- Floor and long walls of a press brake's oil tank, for 170 l.
- Datum: middle of the underside; x to the operator's left, y forward, z up.
- The machine's uprights close both ends, at x ±1050. A cover plate lies on top, its underside at z 280.
- Room: y -365 to 260, where the torsion bar's bearings begin.
- Rear wall: a 38 mm suction pipe passes at x -689, z 158. A level gauge sits on two M10 bolts at x 690, z 186 and 262. The pump set, about 85 kg, hangs on a pad with its axis 152 mm behind the wall.
- Front wall: a G1/4 leak line at x -960, z 262, and a shelf for a 9 kg gear motor at x -550.
- Floor: a G1/2 drain at x 690, y -130.
- It must stay oil-tight for two shifts a day; 300 are needed a year.

The fewer seams lie under the oil, the fewer can leak. Floor and both walls are therefore one sheet of S235, laser-cut and folded twice. No weld runs along the bottom corners; the long seams that remain are at the ends and under the cover.

It is 360 mm deep outside and 280 high. Inside, 344 × 272 × 2100 mm gives 196 l, so 170 l leaves about 37 mm of air under the cover.

The wall is 8 mm thick. That gives the gauge's M10 bolts and the G1/4 leak union five turns of thread or more in the sheet itself, without welded bosses. The rear wall also carries the pump set, whose weight pulls with 85 × 9.81 × 0.152 = 127 N·m.

The suction pipe's hole is 38.2 mm, a close fit for welding. The drain's is 22, just wider than a G1/2 thread. The threads are drilled and tapped in a jig.

CAD program (OpenSCAD, mm):

```openscad
// Tank trough. Floor and both long walls; the side plates close its ends.

$fn = 96;

SIDES = [-1, 1]; // right, left
INNER_X = 1050;
TANK_REAR = -900;
TANK_FRONT = -540;
TANK_LOW = 1600;
TANK_TOP = 1890;
TANK_WALL = 8;
TANK_TOP_T = 10;
TANK_Y = (TANK_REAR + TANK_FRONT) / 2;
LEVEL_X = 690;
LEVEL_Z = 1824;
LEVEL_PITCH = 76; // between the level gauge's two bolts
DRAIN_AT = [690, -850];
PUMP_Z = 1758;
SUCTION_X = -665;
SUCTION_BLOCK_L = 48;
STRAINER_X = SUCTION_X - SUCTION_BLOCK_L / 2;
G14 = 13.16;
FILL_D = 38;
LEAK_AT = [-960, 1862];
BEND_R = 12; // inside the bends

half = (TANK_FRONT - TANK_REAR) / 2;
high = TANK_TOP - TANK_TOP_T - TANK_LOW;
eps = 0.1;

// A upright section from low to top, its two lower corners rounded.
module round_bottomed(half_width, low, top, radius) {
    hull() {
        for (s = SIDES)
            translate([s * (half_width - radius), low + radius])
                circle(radius);
        translate([-half_width, top - 1])
            square([2 * half_width, 1]);
    }
}

// The section of the bent sheet.
module folded() {
    difference() {
        round_bottomed(half, 0, high, BEND_R + TANK_WALL);
        round_bottomed(half - TANK_WALL, TANK_WALL, high + 1, BEND_R);
    }
}

module bore_y(d, start, end, x, z) {
    translate([x, start - eps, z])
        rotate([-90, 0, 0])
            cylinder(d = d, h = end - start + 2 * eps);
}

module bore_z(d, start, end, x, y) {
    translate([x, y, start - eps])
        cylinder(d = d, h = end - start + 2 * eps);
}

module trough() {
    difference() {
        rotate([90, 0, 90])
            linear_extrude(height = 2 * INNER_X, center = true)
                folded();
        bore_y(FILL_D + 0.2, -half, 0, STRAINER_X, PUMP_Z - TANK_LOW);
        for (s = SIDES)
            bore_y(10, -half, 0, LEVEL_X, LEVEL_Z - TANK_LOW + s * LEVEL_PITCH / 2);
        bore_z(22, 0, TANK_WALL, DRAIN_AT[0], DRAIN_AT[1] - TANK_Y);
        bore_y(G14, 0, half, LEAK_AT[0], LEAK_AT[1] - TANK_LOW);
    }
}

trough();
```
